This is one leg of the push handle on a site trolley. Heights are above the floor.

It stands on a 30 mm square post that ends at 297 mm. The finished handle tops out at 1,000 mm, including an end plug with a 2 mm head. Two 20 mm square cross bars are welded to its inner side, centred at 855 and 984 mm; the lower one carries a control box. A 25 mm square tongue, which is bolted into the post, reaches up inside the leg to 366 mm and is welded to its outer wall.

The trolley tips at a pull of 120 N on the top bar, shared by two legs. The handle is gripped with wet gloves and wiped down every day. Make 600 a year.

From the post at 297 mm to the underside of the plug head at 998 mm leaves 701 mm, and that is the sawn length.

The section is 30 x 30 x 2 mm box tube. Outside, it continues the post without a step; inside, its 26 mm bore takes the 25 mm tongue. Stainless 304 needs no coating that gloves and lime would wear off.

Above the tongue, which ends at 366 mm, the leg carries the load alone: 60 N x 0.618 m = 37 N m. On 1,889 mm³, with the corners' rounding taken off, that is 20 MPa.

There are no holes. Bars and tongue are welded on, and the bolts that hold the handle pass through the tongue below the leg. One square saw cut at each end finishes the piece.

CAD program (CadQuery, mm):

```python
"""Upright. z = 0 is its lower end, 297 above the floor; z runs up."""

import cadquery as cq

CORNER = 0.5  # the box tube's corner radius is WALL + CORNER
PLUG_HEAD = 2
HANDLE_TOP, HANDLE_SEAM = 1000, 297
UPRIGHT_W, UPRIGHT_H, WALL = 30, 30, 2
UPRIGHT_L = HANDLE_TOP - PLUG_HEAD - HANDLE_SEAM

bore = (
    cq.Workplane("XY")
    .rect(UPRIGHT_W - 2 * WALL, UPRIGHT_H - 2 * WALL)
    .extrude(UPRIGHT_L)
    .edges("|Z")
    .fillet(CORNER)
)

result = (
    cq.Workplane("XY")
    .rect(UPRIGHT_W, UPRIGHT_H)
    .extrude(UPRIGHT_L)
    .edges("|Z")
    .fillet(WALL + CORNER)
    .cut(bore)
)
```
